A toothed belt in a small linear axis is tightened by drawing its idler fork away from the motor, and this part is the fixed anchor that the fork is drawn toward. Measured from the idler's axis, away from the motor, the fork's tail ends at 52 mm and has an M4 thread on the belt's centre line, 6.5 mm above the mounting face; the axis bed has two M4 threads at 61 mm, 9 mm each side of that line, and a wall, which is fitted after the tightening screw, stands at 72 mm. The belt's peak pull is 90 N and both strands pull on the idler, so it must be loaded with at least 180 N, and twice as much should be allowed for. The yearly need is 900.

The anchor has to take 360 N at 6.5 mm height without tipping. I mill it from 6061 as a plain block, 10 mm along the belt, 28 mm wide and 13 mm high.

Two 4.5 mm holes take M4 screws down into the bed. The tipping moment is 360 × 6.5 = 2,340 N mm. With the screws 5 mm from the front edge, that is 234 N on each, little for an M4.

A third 4.5 mm hole runs through along the belt's line, between the two. A screw 20 mm long, put in from behind before the wall is fitted, pulls the fork toward the block. The block ends at 66 mm, which leaves 6 mm before the wall for a hexagon head and a thin spanner. Its front face is 4 mm from the fork's tail, which leaves room for tightening. Between the crossing holes 4.5 mm of metal remains.

The model, in build123d:

```python
"""Tension block. The origin is on the idler's axis at the mounting face; x runs toward the motor, so the block lies at negative x."""

from build123d import *

CLEAR = {3: 3.4, 4: 4.5, 5: 5.5, 6: 6.6, 8: 9.0, 10: 11.0}
COUNTERBORE = {3: 6.5, 4: 8.2, 5: 9.5, 6: 11.0, 8: 14.0}
FORK_TAIL = -52
ANCHOR_U = (-66, -56)
ANCHOR_H = 13
X, Y, Z = Vector(1, 0, 0), Vector(0, 1, 0), Vector(0, 0, 1)
WAY = {"x": X, "y": Y, "z": Z, "+x": X, "+y": Y, "+z": Z, "-x": -X, "-y": -Y, "-z": -Z}
CUT = Mode.SUBTRACT


def grid(us, vs):
    return [(u, v) for u in us for v in vs]


def both(u):
    return -u, u


def plane_at(axis, at):
    return {"x": Plane.YZ.offset(at), "y": Plane.XZ.offset(-at), "z": Plane.XY.offset(at)}[axis]


def frame(origin, x_way, z_way):
    return Plane(origin, x_way, z_way).location


HERE = Location()


class Screws:
    """A pattern of like screws. The heads bear at `at` and look toward `side`; the thread begins `grip` under them."""

    def __init__(self, kind, d, length, side, at, points, grip):
        self.kind, self.d, self.length, self.grip = kind, d, length, grip
        face = plane_at(side[1], at)
        self.places = [frame(face.from_local_coords(p), face.x_dir, WAY[side]) for p in points]

    def only(self, places):
        others = Screws(self.kind, self.d, self.length, "+z", 0, [], self.grip)
        others.places = places
        return others

    def at(self, *frames):
        return self.only([f * p for f in frames for p in self.places])


ANCHOR_BOLTS = Screws("Cap", 4, 20, "+z", ANCHOR_H, grid([sum(ANCHOR_U) / 2], both(9)), ANCHOR_H)
TENSION_BOLT = Screws("Hex", 4, 20, "-x", ANCHOR_U[0], [(0, ANCHOR_H / 2)], FORK_TAIL - ANCHOR_U[0])  # its head is on the side away from the fork


def outline(points):
    """A closed sketch through (u, v), or (u, v, corner radius)."""
    with BuildSketch(mode=Mode.PRIVATE) as sketch:
        Polygon(*[p[:2] for p in points], align=None)
        for u, v, r in (p for p in points if len(p) > 2 and p[2]):
            fillet(sketch.vertices().sort_by_distance((u, v, 0))[0], r)
    return sketch.sketch


def corners(us, vs, r=0):
    return [(us[0], vs[0], r), (us[1], vs[0], r), (us[1], vs[1], r), (us[0], vs[1], r)]


def push(sketch, axis, span, mode=Mode.ADD, at=HERE):
    """Extrudes a sketch along x, y or z over a span; u and v are the other two axes."""
    way = Plane(at).from_local_coords(WAY[axis]) - at.position
    extrude(sketch.moved(at * plane_at(axis, min(span)).location), abs(span[1] - span[0]), dir=way, mode=mode)


def prism(points, axis, span, mode=Mode.ADD, at=HERE):
    push(outline(points), axis, span, mode, at)


def block(xs, ys, zs, mode=Mode.ADD, r=0, at=HERE):
    prism(corners(xs, ys, r), "z", zs, mode, at)


def bores(places, d, start, end):
    with Locations(*[p * Pos(0, 0, -start) for p in places]):
        Cylinder(d / 2, end - start, align=(Align.CENTER, Align.CENTER, Align.MAX), mode=CUT)


def clearance(*patterns, sunk=0):
    """Clearance holes, with counterbores for sunk heads."""
    for s in patterns:
        bores(s.places, CLEAR[s.d], 0, s.grip)
        if sunk:
            bores(s.places, COUNTERBORE[s.d], -sunk, 0)


with BuildPart() as anchor:
    block(ANCHOR_U, both(14), (0, ANCHOR_H), r=1)
    clearance(ANCHOR_BOLTS, TENSION_BOLT)

result = anchor.part
```
